This piece closes the left front arm of a quadcopter from below, holds its motor up and carries the landing foot, which may take 7.5 N. From the rotor axis and the arm's underside, x toward the hinge and y toward the tail, the ground is 40.7 mm below and a 2.1 mm rubber foot, held by a 3.4 x 4.8 mm plug 2.6 mm high, stands at x -6.7; the arm is a 15 mm beam and a 24.3 mm pod with 1.1 mm walls, its bosses at (45, 0), (58, 3.3) and (68.5, -2.8), 6 mm up, and (1, ±12.3), 2.4 mm up, and five ribs outboard in the pod, 1.1 mm up, reach in to radius 10.35. The warm 8 mm motor, from x 11.3 to 34.3 with its axis 4.5 mm up, squeezes 1 mm rubber pads by a quarter, and the 3.4 mm sleeve on its leads, at (51.5, -3.3) with its axis 5.3 mm up, is pinched to 3.1 mm between arm and cover; near the hinge the arm's floor steps up 3 mm round a 5.7 mm bush at (86.5, 7.9), and 100,000 are needed yearly.

A plate, a leg and a motor clamp in one piece suit an ABS moulding at this volume, drawn straight up and down.

- The plate is 1.1 mm thick and nests inside the arm's walls with 0.1 mm of gap. Five screws from below hold it.
- The leg is 38.6 mm long, which with the rubber foot reaches the ground. It is hollow with 1.17 mm walls and tapers 1.9° a side, so that it leaves the mould. A 3 x 4.4 mm pocket in its end grips the foot's plug.
- Round the leg the plate is 2 mm thick. The 1.1 mm rim outside that bears on the arm's five ribs, so a landing pushes on the arm and not on the screws.
- The motor's underside is only 0.5 mm above the arm's underside. A trough therefore drops 1.25 mm below the plate, and its floor leaves the pads 0.75 mm.
- Slots beside the trough let the motor's warm air out.
- A rib on the plate pinches the leads' sleeve from below.
- Toward the hinge the plate steps up with the arm's floor, and a 5.9 mm hole clears the bush.

CAD program (CadQuery, mm):

```python
"""Left front cover, built on its rotor's axis: x points outward, away from the hinge, y toward the tail, and z = 0 lies 22.1 mm above the arm's underside."""

import math
import cadquery as cq

WALL = 1.2  # body shells
THIN = 1.1  # arms, camera and battery case
DRAFT = 1.0
FINE = 0.7  # draft of bosses, ribs and seats
CORNER = WALL / 2  # radius in the corners between walls
GAP = 0.1  # between mouldings that nest
SCREW_CLEAR, SCREW_WELL, SCREW_TUBE = 1.6, 3.0, 5.0  # the tube walls the well
WEB = 1.0  # plastic under a screw's head
ROTOR_Z = 62.8
HINGE = cq.Vector(-86.5, 7.9)
ROOT = (-77, -63.2)
BOTTOM, TONGUE, BULGE = -22.1, -19.1, -23.35
BEAM_HALF, BEAM_EDGE = 7.5, 2.0
POD_R = 12.15
POD_BOSS = (-1, 12.3, 5)  # x, y, lower diameter
EAR = 2.4  # height of the cover's ear under that boss
TONGUE_HALF, TONGUE_WALL, BARREL_R = 5.1, 1.3, 5.3
BUSH_D = 5.7
COVER_SCREWS = [(8.5, -2.8), (19, 3.3), (32, 0)]  # from the root's far corner
COVER_WELL = 6
WIRE_LEVEL = 2.15  # of the leads in the tongue
SLEEVE_AT = (25.5, -3.3)
SLEEVE_SEAT = 3.1
LEG_PLATE, LEDGE_R = 2, 10.35  # the cover over the leg; the ribs it bears on
BULGE_X, BULGE_HALF = (-37, -6), 3.9
BULGE_VENT, BULGE_VENT_Y, BULGE_VENTS = (4, 1.8), 3.6, (-15, -27, -33)  # along both flanks of the trough: the motor's air leaves here
COVER_HOLE = (-21, 3.8, 2.6)  # x, y, diameter; open as vents
POD_HOLE = 3.4  # under the shaft of a front rotor
LEG_PLAN = [(2.6, -4.8), (7.7, -5.3), (10.8, -2.8), (10.8, 2.8), (7.7, 5.3), (2.6, 4.8)]
LEG_R = 1.8
LEG_TAPER, PAD_H = 1.9, 2.1
PAD_X, PAD_PLUG = 6.7, (3, 4.4, 3)  # plug: thickness, width, depth
MOTOR_Z = -17.6


def tan(degrees):
    return math.tan(math.radians(degrees))


def polar(radius, degrees):
    return cq.Vector(radius * math.cos(math.radians(degrees)), radius * math.sin(math.radians(degrees)))


def level(z, x=0, y=0):
    return cq.Workplane("XY", origin=(x, y, z))


def root_x(y):
    """The beam's slanted root face."""
    return ROOT[0] + (ROOT[1] - ROOT[0]) * (y + BEAM_HALF) / (2 * BEAM_HALF)


def tongue_flank(way, inset):
    """A flank of the tongue, from the barrel to where it turns along the beam; way is 1 for the flank on +y."""
    reach = cq.Vector(root_x(way * TONGUE_HALF), way * TONGUE_HALF) - HINGE
    heading = math.degrees(math.atan2(reach.y, reach.x) - way * math.asin(BARREL_R / reach.Length))
    start = HINGE + polar(BARREL_R - inset, heading + way * 90)
    y = way * (TONGUE_HALF - inset)
    return start, cq.Vector(start.x + (y - start.y) / tan(heading), y)


def tongue_plan(z, inset):
    flanks = []
    for way in (-1, 1):
        start, end = tongue_flank(way, inset)
        far = cq.Vector(max(end.x, root_x(end.y)) + 2.5 + 2 * inset, end.y)
        flanks += [start, end, far][::-way]
    back = HINGE + polar(BARREL_R - inset, 155)
    return level(z).polyline(flanks).threePointArc(back, flanks[0]).close()


def riser(out, top):
    """What lies on the beam's side of the cover's step up to the tongue, out from the root face, up to top."""
    run = cq.Vector(ROOT[1] - ROOT[0], 2 * BEAM_HALF, 0).normalized()
    # On the root face: x points out of it toward the hinge, y up.
    plane = cq.Plane(origin=(ROOT[0], -BEAM_HALF, 0), xDir=(-run.y, run.x, 0), normal=(run.x, run.y, 0))
    lean = (top - BOTTOM) * tan(FINE)
    profile = [(-40, BOTTOM - 1), (out - lean, BOTTOM - 1), (out, top), (-40, top)]
    return cq.Workplane(plane).workplane(offset=-20).polyline(profile).close().extrude(70)


def bulge(inset, top):
    """The cover's trough under the motor."""
    floor = BULGE + inset
    flare = (top - floor) * tan(8)
    plan = (
        cq.Sketch()
        .rect(BULGE_X[1] - BULGE_X[0] - 2 * inset + 2 * flare, 2 * (BULGE_HALF - inset + flare))
        .vertices()
        .fillet(1.5 + flare)
    )
    return level(top, sum(BULGE_X) / 2).placeSketch(plan).extrude(floor - top, taper=8)


def wire_z(x):
    """Height of the leads between motor and tongue; in this arm they drop 0.35 mm on the way."""
    start, end = MOTOR_Z + 1, TONGUE + WIRE_LEVEL
    return start + (end - start) * min(max((ROOT[0] + 38 - x) / 26, 0), 1)


def sleeve_jaw():
    """The rib that pinches the leads' sleeve from below."""
    x, y = ROOT[0] + SLEEVE_AT[0], SLEEVE_AT[1]
    z, base = wire_z(x), BOTTOM + THIN / 2
    height = z - GAP / 2 - base
    flare = 2 * height * tan(FINE)
    jaw = level(base, x, y).rect(WALL + flare, SLEEVE_SEAT + 2 * THIN + flare).extrude(height, taper=FINE)
    return jaw.cut(cq.Workplane("YZ", origin=(x - 1, y, z)).circle(SLEEVE_SEAT / 2).extrude(2))


def counterbores(points, top):
    """Wells from below to the seats of the screws' heads, and the holes on through the web."""
    mouth, seat = BOTTOM - 1, top - WEB
    wells = (
        level(mouth)
        .pushPoints(points)
        .circle(SCREW_WELL / 2 + (seat - mouth) * tan(FINE))
        .extrude(seat - mouth, taper=FINE)
    )
    return wells.union(level(mouth).pushPoints(points).circle(SCREW_CLEAR / 2).extrude(top + 1.2 - mouth))


fit, plate_top = THIN + GAP, TONGUE + 1
tongue_inset = TONGUE_WALL + GAP

# floor of the pod and the beam
cover = level(BOTTOM).circle(POD_R - fit - 0.5 * tan(DRAFT)).extrude(THIN, taper=DRAFT)
beam = (
    level(BOTTOM)
    .polyline([(ROOT[0], -BEAM_HALF), (-4, -BEAM_HALF), (-4, BEAM_HALF), (ROOT[1], BEAM_HALF)])
    .close()
    .offset2D(-(fit + 0.5 * tan(FINE)))
    .extrude(THIN, taper=FINE)
    .edges("not (<Z or >Z)")
    .filter(lambda e: e.Center().x < -20)
    .fillet(BEAM_EDGE - fit)
)
cover = cover.union(beam)

# step up to the tongue: floor, wall and plate
outer = riser(-0.2, plate_top)
cover = cover.union(tongue_plan(BOTTOM, tongue_inset).extrude(THIN).intersect(outer))

wall_inset = tongue_inset - (TONGUE - BOTTOM) * tan(FINE)
start, end = tongue_flank(1, wall_inset)
tip = end + (end - start) * 0.2
room = level(BOTTOM, -70).rect(30, 2 * (TONGUE_HALF - wall_inset)).extrude(plate_top - BOTTOM, taper=FINE)
room = room.union(
    level(BOTTOM)
    .polyline([(start.x, start.y), (start.x, tip.y), (tip.x, tip.y)])
    .close()
    .extrude(plate_top - BOTTOM, taper=FINE)
)
cover = cover.union(outer.cut(riser(-1.3, plate_top + 1)).intersect(room))

plate = tongue_plan(TONGUE, tongue_inset).extrude(plate_top - TONGUE).cut(riser(-1.0, plate_top + 1))
cover = cover.union(plate)

# trough, hinge and sleeve
cover = cover.union(bulge(0, BOTTOM + 0.5)).cut(bulge(1.0, BOTTOM + 2))
cover = cover.cut(level(TONGUE - 1, HINGE.x, HINGE.y).circle(BUSH_D / 2 + GAP).extrude(3))
cover = cover.union(sleeve_jaw())

# vents
vents = (
    cq.Sketch()
    .push([(at, side * BULGE_VENT_Y) for at in BULGE_VENTS for side in (1, -1)])
    .rect(*BULGE_VENT)
    .reset()
    .vertices()
    .fillet(0.4)
)
cover = cover.cut(level(BOTTOM - 2).placeSketch(vents).extrude(7))
cover = cover.cut(
    level(BOTTOM - 2)
    .pushPoints([(COVER_HOLE[0], side * COVER_HOLE[1]) for side in (1, -1)])
    .circle(COVER_HOLE[2] / 2)
    .extrude(7)
)

# leg
foot = PAD_H - ROTOR_Z
leg_plan = cq.Sketch().polygon([*LEG_PLAN, LEG_PLAN[0]]).vertices().fillet(LEG_R)
cover = cover.union(level(BOTTOM).placeSketch(leg_plan).extrude(foot - BOTTOM, taper=LEG_TAPER))

ledge_x = POD_BOSS[0] - POD_BOSS[2] / 2
ledge = (
    level(BOTTOM + 0.5)
    .circle(LEDGE_R - 0.25)
    .extrude(LEG_PLATE - 0.5)
    .intersect(level(BOTTOM, ledge_x).box(12 - ledge_x, 24, 20, centered=(False, True, True)))
)
cover = cover.union(ledge)

leg_top = BOTTOM + 2 * THIN
leg_room = (
    level(leg_top)
    .polyline(LEG_PLAN)
    .close()
    .offset2D(-THIN)
    .extrude(foot + PAD_PLUG[2] + THIN - leg_top, taper=LEG_TAPER)
    .edges("not (<Z or >Z)")
    .fillet(CORNER)
)
cover = cover.cut(leg_room)

pad_plug = cq.Sketch().rect(PAD_PLUG[0], PAD_PLUG[1]).vertices().fillet(0.8)
cover = cover.cut(level(foot, PAD_X).placeSketch(pad_plug).extrude(PAD_PLUG[2], taper=DRAFT))
cover = cover.cut(level(BOTTOM - 1).circle(POD_HOLE / 2).extrude(LEG_PLATE + 2))

# screws
beam_screws = [(ROOT[0] + x, y) for x, y in COVER_SCREWS]
pod_screws = [(POD_BOSS[0], side * POD_BOSS[1]) for side in (1, -1)]
tube_h = COVER_WELL - THIN / 2
tubes = (
    level(BOTTOM + THIN / 2)
    .pushPoints(beam_screws)
    .circle(SCREW_TUBE / 2 + tube_h * tan(FINE))
    .extrude(tube_h, taper=FINE)
)
ears = level(BOTTOM).pushPoints(pod_screws).circle(POD_BOSS[2] / 2).extrude(EAR)
cover = cover.union(tubes).union(ears)
cover = cover.cut(counterbores(beam_screws, BOTTOM + COVER_WELL))
cover = cover.cut(counterbores(pod_screws, BOTTOM + EAR))

result = cover
```
